Inside a chain hoist's gearbox, a stack of disc springs presses an overload clutch together. This part stands between the last spring and the bearing in the gearbox lid, and turns with the shaft. Distances run from the bearing's face back toward the springs.
- Bearing 608: only its inner ring, 12.5 mm outside, may be touched. The fixed lid is flush with the bearing's face and surrounds it from 23 mm diameter outward.
- Last spring: its inner edge, 20.4 mm in diameter, ends 3.2 mm away. It has to be kept centred.
- Force: 2.1 kN, steady.
- Shaft: 9 mm; it slides through by up to 1.5 mm as the clutch is reset.
- Clutch hub: a 20 mm sleeve that ends 5.9 mm away, and comes 1.5 mm nearer as the linings wear.
- Greased; 5,000 a year.

Three steps on a 9 mm bore answer the three neighbours.

The spigot, 20 mm across and 1.2 mm long, centres the spring's 20.4 mm hole. It ends 4.4 mm from the bearing, which leaves the hub exactly the 1.5 mm it needs.

The flange takes the spring's edge. It is 26 mm across and 2.4 mm thick, and with the spigot behind it the collar is 3.6 mm thick where the force runs inward.

The nose is 12.4 mm across, so it meets only the bearing's inner ring. It stands out 0.8 mm; without it the flange would rub on the lid. Inside its edge chamfer it presses on the ring with 2,100 / 49.5 = 42 N/mm².

Everything is round and small, so I turn it from C45 bar. Spigot, spring face and bore are cut in one chucking, so that the spring sits square to the shaft. The spring bears on a narrow edge, and the collar is hardened against it.

CAD program (build123d, mm):

```python
"""Clutch collar. Centres the last disc spring, and leads its force to the inner ring of the 608.

It is built along the shaft, z: the bearing's face lies at z = LID_X, and the springs below it.
"""

import math
from build123d import *

LID_X = 121.5
CLUTCH_FLANGE_X = 87.5
CLUTCH_BORE = 9
CLUTCH_SLEEVE = 20
CLUTCH_FLANGE = 4
CLUTCH_PLATE = 3.8
CLUTCH_LINING = 1.5
FIRST_W = 10
DISC_H = 2
DISCS = 5
CLUTCH_COLLAR, CLUTCH_SPACER = (26, 2.4, 1.2), (12, 8.2, 2)  # flange, its thickness and spigot; outside, bore and length
FIRST_X = CLUTCH_FLANGE_X + CLUTCH_FLANGE + CLUTCH_LINING
PRESSURE_X = FIRST_X + FIRST_W + CLUTCH_LINING
DISCS_X = PRESSURE_X + CLUTCH_PLATE
DISCS_END = DISCS_X + DISCS * DISC_H


def turned(*points, mode=Mode.ADD):
    """Revolves an outline of (diameter, z) about z."""
    with BuildSketch(Plane.XZ) as outline:
        Polygon(*[(d / 2, z) for d, z in points], align=None)
    revolve(outline.sketch, axis=Axis.Z, mode=mode)


def steps(start, *rounds, edge=0.4, inside=False):
    """The outline (diameter, z) of a shaft or a bore, from rounds of (diameter, end) or (diameter, end, chamfer).
    Edges that stand out are chamfered, but not those of a narrow groove."""
    out, way, points = -1 if inside else 1, math.copysign(1, rounds[-1][1] - start), []
    ends = [start, *[step[1] for step in rounds]]
    grooves = [k for k in range(1, len(rounds) - 1) if abs(ends[k + 1] - ends[k]) < 2.2 and rounds[k][0] < min(rounds[k - 1][0], rounds[k + 1][0])]
    for k, (d, end, *own) in enumerate(rounds):
        size = own[0] if own else edge
        for z, other, toward in ((ends[k], k - 1, 1), (end, k + 1, -1)):
            rise = (d - rounds[other][0]) * out if 0 <= other < len(rounds) else d
            if not size or rise <= 0 or other in grooves and rise < 3:
                points.append((d, z))
            else:
                points += [(d - 2 * size * out if rise > 2 * size else rounds[other][0], z), (d, z + size * way * toward)][::toward]
    return list(dict.fromkeys(points))


def hollow(outside, inside):
    turned(*outside, *reversed(inside))


def clutch_collar_outlines():
    flange, thick, spigot = CLUTCH_COLLAR
    return (steps(DISCS_END - spigot, (CLUTCH_SLEEVE, DISCS_END), (flange, DISCS_END + thick), (CLUTCH_SPACER[0] + 0.4, LID_X), edge=0.2),
            steps(DISCS_END - spigot, (CLUTCH_BORE, LID_X, 0), inside=True))


with BuildPart() as collar:
    hollow(*clutch_collar_outlines())

result = collar.part
```
